- Closes the top of an outdoor robot's body against rain and carries the equipment deck. The batteries below must be able to vent.
- Body: 368 × 570 outside, with a flat rim. Datum: the rim's centre, y toward the rear.
- Posts level with the rim, threaded M5, at (±168, ±170).
- Two equipment rails on top along x ±125, held by M6 screws from below at y −200, 0 and 200.
- A 20 mm grommet at (0, −100) and an aerial socket with a 6.35 thread at (0, 258).
- A guard on the body's rear wall reaches up to 27 below the rim.
- The tyres' inner faces are 399 apart.
- Payload 111 N, at worst all on one rail, halfway along it.
- 150 a year; taken off for most repairs.

Rain has to run off while battery gas gets out, so there is no gasket: a skirt hangs over the body with a 3 mm gap all round. That makes the lid 379 × 581 and leaves 10 mm to each tyre. The skirt is 28 deep overall, reaches 25.5 below the rim, and stops 1.5 above the rear guard.

It is laser-cut and folded from 2.5 mm 5052-H32, with the corners welded. Folding needs no tooling at this volume, and the folded edge stiffens the sheet.

The worst load is 111 N acting 59 mm from one side of the body and 309 from the other: 111 N × 59 × 309 / 368 = 5.5 N m. If a 100 mm strip carries it, the stress is 5.5 N m / 104 mm³ = 53 MPa, well within this alloy.

The post holes are 5.5 mm and the rail holes 6.6, which takes up the spread of folded parts.

CAD program (CadQuery, mm):

```python
"""Lid. Built with its top face on z = 0 and the skirt upward."""

import cadquery as cq

SHEET, SHEET_BEND = 2.5, 3  # thickness, inside radius
CLEAR = {2: 2.3, 3: 3.4, 4: 4.5, 5: 5.5, 6: 6.6, 8: 8.5}  # clearance holes by screw size
CORNERS = {"front left": (-1, -1), "front right": (1, -1), "rear left": (-1, 1), "rear right": (1, 1)}
TUB_W = 368
TUB_L = 570
SEAM_GAP, RELIEF, EAR_LIFT = 0.2, 0.6, 0.8  # corner seams and relief slits, all welded shut; drawn without their beads
LID_GAP, SKIRT = 3, 28
LID_W, LID_L = TUB_W + 2 * (LID_GAP + SHEET), TUB_L + 2 * (LID_GAP + SHEET)
POSTS = [(sx * 168, sy * 170) for sx, sy in CORNERS.values()]
GROMMET_AT = (0, -100)
GROMMET_HOLE = 20
AERIAL_AT = (0, 258)
AERIAL_HOLE = 6.5
RAIL_X = 125
RAIL_SCREWS = [(sx * RAIL_X, y) for sx in (-1, 1) for y in (-200, 0, 200)]


def channel(plane, width, height, thickness, radius):
    """Section of a U, by its outside sizes, bent to that inside radius."""
    half, bend = width / 2, thickness + radius
    return (
        cq.Workplane(plane)
        .moveTo(-half, height)
        .lineTo(-half, bend)
        .tangentArcPoint((-half + bend, 0), relative=False)
        .lineTo(half - bend, 0)
        .tangentArcPoint((half, bend), relative=False)
        .lineTo(half, height)
        .lineTo(half - thickness, height)
        .lineTo(half - thickness, bend)
        .tangentArcPoint((half - bend, thickness), relative=False)
        .lineTo(-half + bend, thickness)
        .tangentArcPoint((-half + thickness, bend), relative=False)
        .lineTo(-half + thickness, height)
        .close()
    )


def tray_side(length, height, thickness, radius):
    """The flat part of a tray's side wall, with its two ears."""
    bend = thickness + radius
    return (
        cq.Sketch()
        .push([(0, height / 2)])
        .rect(length, height)
        .reset()
        .vertices("<Y")
        .fillet(bend)
        .reset()
        .rect(length, 2 * (thickness + EAR_LIFT), mode="s")
        .rect(length - 2 * bend, 2 * bend, mode="s")
    )


def folded_tray(width, length, height, thickness, radius):
    """A box folded from one blank. Each side wall ends in ears that cover the end walls' edges and reach down to the floor.
    The four corners are TIG welded from rim to floor, slits included, and so are watertight."""
    flat_x, flat_y = width / 2 - thickness - radius, length / 2 - thickness - radius
    # floor and end walls
    tray = channel("YZ", length, height, thickness, radius).extrude(width / 2 - thickness - SEAM_GAP, both=True)
    strips = (
        cq.Workplane("XY")
        .pushPoints([(-flat_x - radius, 0), (flat_x + radius, 0)])
        .rect(2 * radius, 2 * flat_y)
        .extrude(thickness)
    )
    slits = (
        cq.Workplane("XY")
        .rarray(2 * flat_x + 2 * thickness, 2 * flat_y - RELIEF, 2, 2)
        .slot2D(3 * thickness, RELIEF)
        .extrude(thickness)
    )
    tray = tray.cut(strips).cut(slits)
    # side walls
    tray = tray.union(channel("XZ", width, height, thickness, radius).extrude(flat_y - RELIEF, both=True))
    side = tray_side(length, height, thickness, radius)
    for x in (-width / 2, width / 2 - thickness):
        tray = tray.union(cq.Workplane("YZ", origin=(x, 0, 0)).placeSketch(side).extrude(thickness))
    return tray


LID_HOLES = [*((at, CLEAR[5]) for at in POSTS), *((at, CLEAR[6]) for at in RAIL_SCREWS), (GROMMET_AT, GROMMET_HOLE), (AERIAL_AT, AERIAL_HOLE)]

lid = folded_tray(LID_W, LID_L, SKIRT, SHEET, SHEET_BEND)
for at, diameter in LID_HOLES:
    lid = lid.cut(cq.Workplane("XY").pushPoints([at]).circle(diameter / 2).extrude(SHEET))

result = lid
```
